A hand printer is steered along a steel strip by the plate that closes its near side. Positions are (x, z) in mm, z up from the pouch. The body behind is bounded by x -66 and 24 (43.5 below z 50, where the cell bay stands), z 2 and 75, with a barrel of radius 25.5 about (-40.5, 42). The plate may be 3 mm thick and lies flush in it. The strip, 1 mm thick, has its underside at z 12, or up to 8 mm lower against the printer on thick pouches. At the left end of travel the plate must meet a frame stop, z 4 to 12, before the body does. Knob stems of 7.75 mm turn at (-40.5, 42) and (3.5, 42). Three 3 mm rods must be caught at (-58.5, 18), (-28, 6) and (5, 6) as the plate goes on. M2.5 threads: (-59.5, 7.5), (16, 7.5), (-18.5, 57.5). Expect 20 N of side thrust. Fifty a year.

One face has to slide on steel, carry two knobs and stop the stroke, so I want metal: 3 mm aluminium sheet, laser cut, then drilled in one jig so that the holes agree with the body.

The plate reaches from x -71 to 21.8, with its lower edge at z 2.2. That gives 93 mm of guiding length, and on an 8 mm pouch the strip still meets the plate. The left end is a rounded nose that stands 5 mm ahead of the body and takes the stop. Above it the outline follows the barrel, so the plate fills its recess.

The stems turn directly in 8 mm holes. Lining up three loose rods at once is the awkward step in assembly, so their 3.2 mm holes open to 5 mm funnels on the inner face. The M2.5 heads are sunk flush with the outer face.

The part in FreeCAD (millimetres):

```python
"""Side plate. Its x and y are the x and z of the brief; its own z runs outward from the inner face, toward the knobs."""

import FreeCAD as App
import Part
from FreeCAD import Vector
from math import asin, atan2, cos, dist, pi, sin

WALL, SOLE = 2, 2
PLATE_T = 3
SPOOL_Z, SPOOL_PITCH, BARREL_R = 42, 44, 25.5
TAKEUP = (-40.5, SPOOL_Z)
SUPPLY = (TAKEUP[0] + SPOOL_PITCH, SPOOL_Z)
LEFT = TAKEUP[0] - BARREL_R
TOWER_RIGHT = 24
TOWER_TOP = 75
TOWER_R = 8
NOSE_R, NOSE_TOP = 5, 19
CLEAR_M25 = 2.9
SINK_M25 = 5.6
PLATE_SCREWS = [(-59.5, 7.5), (16, 7.5), (-18.5, 57.5)]
STEM_HOLE = 8
ROLLER = (-58.5, 18)
PEEL_ROD, ENTRY_ROD, ROD_HOLE = (-28, 6), (5, 6), 3.2
ROD_FUNNEL = 5
Z = Vector(0, 0, 1)


def wrap(circles):
    """The face inside a band laid anticlockwise round (x, y, r); a negative r is a hollow corner."""
    ahead = circles[1:] + circles[:1]
    ways = [atan2(b[1] - a[1], b[0] - a[0]) - asin((b[2] - a[2]) / dist(a[:2], b[:2])) for a, b in zip(circles, ahead)]
    touch = lambda c, way: Vector(c[0] + c[2] * sin(way), c[1] - c[2] * cos(way), 0)
    edges = []
    for here, there, come, go in zip(circles, ahead, ways[-1:] + ways, ways):
        turn = (go - come) % (2 * pi) - 2 * pi * (here[2] < 0)
        edges.append(Part.Arc(touch(here, come), touch(here, come + turn / 2), touch(here, go)).toShape())
        edges.append(Part.LineSegment(touch(here, go), touch(there, go)).toShape())
    return Part.Face(Part.Wire(edges))


def bore(body, mouth, way, d, depth, lead):
    """A hole with a 90 degree lead-in."""
    body = body.cut(Part.makeCylinder(d / 2, depth, mouth, way))
    return body.cut(Part.makeCone(d / 2 + lead, d / 2, lead, mouth, way))


def sunk_hole(body, mouth, way, depth):
    """For an ISO 10642 M2.5 screw."""
    return bore(body, mouth, way, CLEAR_M25, depth, (SINK_M25 - CLEAR_M25) / 2)


TOWER = [(TAKEUP[0] + 3, SOLE + 3, 3), (TOWER_RIGHT - 3, SOLE + 3, 3),
         (TOWER_RIGHT - TOWER_R, TOWER_TOP - TOWER_R, TOWER_R), (TAKEUP[0] + 3, TOWER_TOP - 3, 3)]
PLATE = [(LEFT, SOLE + 0.2 + NOSE_R, NOSE_R), (TOWER_RIGHT - WALL - 1.2, SOLE + 1.2, 1), (*TOWER[2][:2], TOWER_R - WALL - 0.2),
         (TAKEUP[0] + 3.7, TOWER_TOP - WALL - 1.7, 1.5), (TAKEUP[0] + 0.7, SPOOL_Z + BARREL_R + 1.6, -1.5), (*TAKEUP, BARREL_R),
         (LEFT - 4, NOSE_TOP + 4, -4), (LEFT, NOSE_TOP - NOSE_R, NOSE_R)]  # the nose runs on the strip
RIBBON_RODS = [ROLLER, PEEL_ROD, ENTRY_ROD]

plate = wrap(PLATE).extrude(Z * PLATE_T)
for place in (TAKEUP, SUPPLY):
    plate = plate.cut(Part.makeCylinder(STEM_HOLE / 2, PLATE_T, Vector(*place, 0)))
for place in RIBBON_RODS:
    plate = bore(plate, Vector(*place, 0), Z, ROD_HOLE, PLATE_T, (ROD_FUNNEL - ROD_HOLE) / 2)
for place in PLATE_SCREWS:
    plate = sunk_hole(plate, Vector(*place, PLATE_T), -Z, PLATE_T)

result = plate
Part.show(result)
```
